- Pressure tube of a double-acting cylinder that closes one grab tine. Stroke 134 mm; 200 bar working, 250 bar at most.
- Datum: the closed end.
- Piston: 63 mm, with a standard seal, 33 mm long.
- Closed end: a cap with a 62.9 mm plug, 7 mm deep, and a 73 mm flange to weld against.
- Open end, at 221 mm: a gland with a 63 mm pilot and an M68 x 1.5 thread, 16 mm long. The piston stops against it with 78 kN.
- Oil: 6 mm passages at 18 mm and 180 mm, into weld-on ports, 6° and 36° round from straight below, both to the right as seen from the closed end.
- Room: the end near the cap swings between plates 80 mm apart; further out they are 102 mm apart.
- 300 a year, outdoors.

Cold-drawn S355 tube, 80 x 63 mm, comes close to size inside and out, so only turning, threading, drilling and honing remain.

Most of the length is turned down to 73 mm, which leaves 3.5 mm a side between the hub's plates. The 5 mm wall bears 25 MPa × 63 / (2 × 5) = 157 MPa at 250 bar.

The last 23 mm keeps the full 80 mm. The gland passes 78 kN into the tube there, and the tube is cut deepest behind the thread: 80 mm outside and 68.3 mm inside, 57 MPa in plain tension. At 73 mm outside it would be 149 MPa, before bending adds to it. A 6 mm taper joins the two diameters.

The thread runs out into a shallow dish with a 5 mm radius in place of a sharp groove. Its far slope of 25° leads the seals into the bore.

Honing comes after the ports are welded on, because their heat pulls the bore in.

The model, in CadQuery:

```python
"""Barrel. z runs from its closed end to its mouth, and +x points down.

Sizes named _X are measured from the pin that the cylinder swings on, 38 mm behind the closed end.
"""

import math
import cadquery as cq

STROKE = 134
EDGE = 0.5  # broken edge
BORE = 63
BARREL_D = 73
CAP_X, CAP_FLANGE, CAP_PLUG = 31, 7, 7
ROD_NOSE_L = 3
PISTON_L = 33
GLAND_L = 50
GLAND_FLANGE = 6
GLAND_THREAD = 68
MOUTH_D, MOUTH_L, MOUTH_TAPER = 80, 23, 6  # the barrel keeps its tube's full wall where the gland stops the piston
RUNOUT_D, RUNOUT_AT, RUNOUT_W, RUNOUT_SLOPE, RUNOUT_R = 68.3, 17.5, 2.5, 25, 5  # behind the thread: a shallow, rounded dish whose far slope leads the seals in
PORT_OIL = 6
BASE_OIL_X, BASE_OIL_W = 56, -4  # the closing port's hole: its distance from the pin, and how far it lies off the middle
PORT_ANGLE = -36


def tan(a):
    return math.tan(math.radians(a))


BARREL_X = CAP_X + CAP_FLANGE
ROD_X = BARREL_X + CAP_PLUG
PISTON_X = ROD_X + ROD_NOSE_L
GLAND_X = PISTON_X + PISTON_L + STROKE
BARREL_L = GLAND_X + GLAND_L - GLAND_FLANGE - BARREL_X
PORT_X = GLAND_X + PORT_OIL / 2
BARREL_PORTS = [(BASE_OIL_X - BARREL_X, math.degrees(math.asin(2 * BASE_OIL_W / BARREL_D))), (PORT_X - BARREL_X, PORT_ANGLE)]  # close, open


def turned(*points):
    """A round piece about z, from the (diameter, z) corners of half its section."""
    return cq.Workplane("XZ").polyline([(d / 2, z) for d, z in points]).close().revolve(360, (0, 0, 0), (0, 1, 0))


def runout(near, far):
    """The dish behind the barrel's thread as (diameter, depth in the mouth) corners, its slopes running to the diameters near and far."""
    slope = lambda d: (RUNOUT_D - d) / 2 / tan(RUNOUT_SLOPE)
    return [(near, RUNOUT_AT - slope(near)), (RUNOUT_D, RUNOUT_AT), (RUNOUT_D, RUNOUT_AT + RUNOUT_W), (far, RUNOUT_AT + RUNOUT_W + slope(far))]


collar = BARREL_L - MOUTH_L
barrel = turned((BORE, 0), (BARREL_D - 2 * EDGE, 0), (BARREL_D, EDGE), (BARREL_D, collar - MOUTH_TAPER), (MOUTH_D, collar), (MOUTH_D, BARREL_L), (GLAND_THREAD, BARREL_L),
                *[(d, BARREL_L - deep) for d, deep in runout(GLAND_THREAD, BORE)])
barrel = (
    barrel.edges("%CIRCLE")
    .filter(lambda e: abs(e.radius() - RUNOUT_D / 2) < 0.01)
    .edges("<Z")
    .fillet(RUNOUT_R)
)
for z, angle in BARREL_PORTS:
    port = (
        cq.Workplane("YZ", origin=(BARREL_D / 2, 0, z))
        .circle(PORT_OIL / 2)
        .extrude(-(BARREL_D - BORE))
        .rotate((0, 0, 0), (0, 0, 1), angle)
    )
    barrel = barrel.cut(port)

result = barrel
```
